A controller chip on a server card gives off 6.5 W through a 25 mm square lid, and this part must pass that heat to 55 °C air moving at 1 m/s along x, rising by no more than 50 K. Taking the centre of its underside as datum, a 1.2 mm spring wire crosses its top side along x at y 0 and presses it down with 17 N; the wire bows up 0.65 mm between x −7 and 7, and its arms swing in to x ±21.4 during fitting. Wire and part must handle as one piece before they reach the card. There is 11.9 mm of height, and 35 g is the most it may weigh.

At 20 W/m²K, 6.5 W and 50 K call for 65 cm² of surface. Ten fins 8 mm tall on a base 40 mm long and 37.3 mm wide give about 75 cm², or 43 K. In aluminium 6063 this weighs about 18 g; copper would weigh 59 g.

Fins, base and wire groove all run along x, so one extruded section holds everything, and sawing to length finishes the shape before anodising. The fins taper from 1.3 to 0.9 mm with rounded tips. Their 2.7 mm gaps at the root are only a third as wide as they are deep, which is easy on the die.

The groove is 1.5 mm wide between two low ledges, whose tops at 3.9 mm stand just above the wire's bow. At x ±8.5, where the wire lies flat, the ledges are staked over it. That keeps the two together without another part.

The model, in FreeCAD:

```python
"""Heat sink."""

import FreeCAD as App
import Part
from FreeCAD import Vector

SINK_L, FINS, FIN_PITCH, FIN_ROOT, FIN_TIP = 40, 10, 4, 1.3, 0.9
SINK_H, SINK_BASE, LEDGE_H = 10, 2, 3.9
WIRE, GROOVE_W = 1.2, 1.5
STAKE_X, STAKE_L, STAKE_W = 8.5, 1.6, 1


def sink_outline():
    """Corners (y, z) of the extrusion: tapered fins, and the clip's groove between the middle two."""
    half = [(GROOVE_W / 2, SINK_BASE), (GROOVE_W / 2, LEDGE_H)]
    for k in range(FINS // 2):
        y, foot = (k + 0.5) * FIN_PITCH, SINK_BASE if k else LEDGE_H
        half += [(y - FIN_ROOT / 2, foot), (y - FIN_TIP / 2, SINK_H), (y + FIN_TIP / 2, SINK_H),
                 (y + FIN_ROOT / 2, SINK_BASE if k < FINS // 2 - 1 else 0)]
    return half + [(-y, z) for y, z in half[::-1]]


def long_edges(shape):
    """Edges that run the length of the sink, which are the only ones centred on x = 0."""
    return [e for e in shape.Edges if abs(e.CenterOfMass.x) < 0.01]


def make_sink_blank():
    ledge_end = FIN_PITCH / 2 - FIN_ROOT / 2  # where the ledge meets the middle fin
    points = [Vector(-SINK_L / 2, y, z) for y, z in sink_outline()]
    outline = Part.makePolygon(points + points[:1])
    blank = Part.Face(outline).extrude(Vector(SINK_L, 0, 0))
    # fin tips, fin roots and the outer bottom corners
    edges = [e for e in long_edges(blank) if abs(e.CenterOfMass.y) > ledge_end + 0.05]
    blank = blank.makeFillet(0.4, edges)
    # bottom of the clip's groove
    edges = [e for e in long_edges(blank)
             if abs(e.CenterOfMass.y) < GROOVE_W / 2 + 0.05 and e.CenterOfMass.z < SINK_BASE + 0.05]
    return blank.makeFillet(0.6, edges)


wire_top = SINK_BASE + WIRE
depth = (LEDGE_H - wire_top) / 2


def stakes(z):
    solids = []
    for x in (-STAKE_X, STAKE_X):
        for y in (-GROOVE_W / 2, GROOVE_W / 2):
            ellipse = Part.Ellipse(Vector(x, y, z), STAKE_L / 2, STAKE_W / 2)
            face = Part.Face(Part.Wire(ellipse.toShape()))
            solids.append(face.extrude(Vector(0, 0, depth)))
    return solids


# the ledges are staked over the clip
result = make_sink_blank().fuse(stakes(wire_top)).cut(stakes(wire_top + depth)).removeSplitter()
Part.show(result)
```
